A car charger's mains control box, set in its cord, splits at a flat seam; this half carries the panel. Millimetres from the seam's centre: x across, y along, z outward.

- Rear half: 98×225, corners R21, rim at z=0. Its tongue, 1.2 high and 1.6 to 3 in from the edge, must press a 2.4 silicone cord to 1.8.
- Six 3.5×13 screws from behind, through posts ending at z=−8, at (±35, ±98) and (±37.5, 0).
- Control board: face at z=2, ST2.9×9.5 screws at (±11, −49) and (±11, 44); on it, a display 7 high and a touch spring 7.5.
- Bonded panel: y=−82 to 102, about 70 wide, edge 1.2 thick. Window flange 35×20×1.2 at y=66, touch key at y=32.5, light-guide flanges 12×5.4×1.2 at y=0, −19, −38, −57.
- IP65, 1.5 m drops, −30 °C outside to 80 °C inside.
- 20,000 a year.

The touch key senses through the wall, so metal is out. Flame-retardant PC-ABS insulates, takes knocks and can be moulded at this volume. At the key the front stays closed, 2.5 mm thick, and needs no seal.

The cord lies in a groove 3 mm deep, which leaves 3 − 1.2 = 1.8 mm under the tongue. At 2.8 mm wide, that space is 5.0 mm² for the cord's 4.5 mm², so the rubber has room to spread. Six posts reach 8 mm below the seam and meet the rear posts as the rims close, so a tight screw can't crush the seal. Their holes are blind.

The ceiling lies 7.5 mm above the control board: right for the touch spring, and 0.5 mm clear of the display.

Round the panel runs a rim 2.5 mm high. It stands 1.3 mm above the panel's edge and keeps knocks from the side off it. Pockets 1.2 mm deep take the flanges, so the panel lies flat.

The model, in build123d:

```python
"""Front shell."""

from math import radians, tan
from build123d import *

DRAFT = 1
PILOT_D = 2.3
BOSS_D = 6
PILOT_DEEP = 8.5
BOX_W = 98
BOX_L = 225
BOX_R = 21
GROOVE_IN = 1.1
GROOVE_W = 2.8
GROOVE_H = 3
LIP_H, DOME_H, RIM_H, RIM_W, RECESS_Z, CEILING, CROWN = 5, 12.5, 14.5, 2.5, 12, 9.5, 2
RIM = 103.5, -85, [(31, 98), (35, 83), (38, 68), (35.5, 56), (31, 45), (22, 23), (17, 0), (16, -24), (16.5, -77.5)]  # top, bottom, flank
WINDOW_W, WINDOW_H, WINDOW_Y = 31, 16, 66
LIGHT_W, LIGHT_H, LIGHT_PITCH = 8, 1.4, 19
LIGHTS = [(0, -k * LIGHT_PITCH) for k in range(4)]
LEDGE, LEDGE_T = 2, 1.2  # flange of window and light guides
CASE_SCREWS = [(s * x, y) for s in (-1, 1) for x, y in ((35, 98), (37.5, 0), (35, -98))]
POST_Z = -8
BOARD_T = 1.6
CONTROL_Z = 0.4
CONTROL_TOP = CONTROL_Z + BOARD_T
CONTROL_SCREWS = [(x, y) for x in (-11, 11) for y in (-49, 44)]
BASE = (Align.CENTER, Align.CENTER, Align.MIN)
CUT = Mode.SUBTRACT


def up(z):
    return Plane.XY.offset(z)


def rounds(places, d, z0, z1, taper=0, mode=Mode.ADD, frame=Pos()):
    """Posts or holes, d across at z0, that narrow toward z1."""
    length = abs(z1 - z0)
    with Locations([frame * Pos(x, y, z0) * Rot(180 * (z1 < z0), 0, 0) for x, y in places]):
        if taper:
            Cone(d / 2, d / 2 - length * tan(radians(taper)), length, align=BASE, mode=mode)
        else:
            Cylinder(d / 2, length, align=BASE, mode=mode)


def pilots(places, z0, z1, d=PILOT_D, frame=Pos()):
    """Holes for tapping screws."""
    rounds(places, d + 0.1, z0, z1, 0.6, CUT, frame)


def pads(places, w, h, z0, z1, taper=0, mode=Mode.ADD):
    """Posts or holes, rectangular."""
    with BuildSketch([Plane((x, y, z0), x_dir=(1, 0, 0), z_dir=(0, 0, z1 - z0)) for x, y in places]) as plan:
        Rectangle(w, h)
    for face in plan.sketch.faces():
        extrude(face, abs(z1 - z0), taper=taper, mode=mode)


def outline(inset):
    return RectangleRounded(BOX_W - 2 * inset, BOX_L - 2 * inset, BOX_R - inset)


def shield(shape, inset, z):
    """The tapering outline of rim and fascia."""
    top, bottom, flank = shape[0] - inset, shape[1] + inset, [(x - inset, y) for x, y in shape[2]]
    with BuildSketch(up(z)) as plan:
        with BuildLine():
            side = Spline(flank)
            upper = TangentArc(flank[0], (flank[0][0] - 1.1 * (top - flank[0][1]), top), tangent=-(side % 0))
            lower = TangentArc(flank[-1], (flank[-1][0] - (flank[-1][1] - bottom), bottom), tangent=side % 1)
            mirror(about=Plane.YZ)
            ThreePointArc(upper @ 1, (0, top + CROWN), (-(upper @ 1).X, top))
            Line(lower @ 1, (-(lower @ 1).X, bottom))
        make_face()
    return plan.sketch.face()


def dome(inset, lip, rim_inset, height):
    """The front shell's lip and the slope from there up to the rim."""
    with BuildPart() as part:
        with BuildSketch():
            outline(inset)
        extrude(amount=lip, taper=DRAFT)
        loft([part.faces().sort_by(Axis.Z)[-1], shield(RIM, rim_inset, height)])
    return part.part


with BuildPart() as part:
    add(dome(0, LIP_H, 0, DOME_H))
    loft([shield(RIM, 0, DOME_H), shield(RIM, 1.2, RIM_H)])
    loft([shield(RIM, RIM_W + 0.2, RECESS_Z), shield(RIM, RIM_W, RIM_H)], mode=CUT)
    with BuildPart(mode=CUT):
        add(dome(2 * GROOVE_IN + GROOVE_W, LIP_H - 1.3, 1, CEILING))
        rounds(CASE_SCREWS, 7, POST_Z, DOME_H, -DRAFT, CUT)
        rounds(CONTROL_SCREWS, BOSS_D, CONTROL_TOP, DOME_H, -DRAFT, CUT)
    with BuildSketch():
        outline(GROOVE_IN)
        offset(amount=-GROOVE_W, mode=CUT)
    extrude(amount=GROOVE_H, mode=CUT)
    rounds(CASE_SCREWS, 7, POST_Z, 0, -DRAFT)
    pilots(CASE_SCREWS, POST_Z, LIP_H, 2.8)
    pilots(CONTROL_SCREWS, CONTROL_TOP, CONTROL_TOP + PILOT_DEEP)
    for places, w, h in (([(0, WINDOW_Y)], WINDOW_W, WINDOW_H), (LIGHTS, LIGHT_W, LIGHT_H)):
        pads(places, w + 2 * LEDGE + 1.2, h + 2 * LEDGE + 0.6, RECESS_Z, RECESS_Z - LEDGE_T, mode=CUT)
        pads(places, w + 1.2, h + 1.2, RECESS_Z, CEILING, mode=CUT)

result = part.part
```
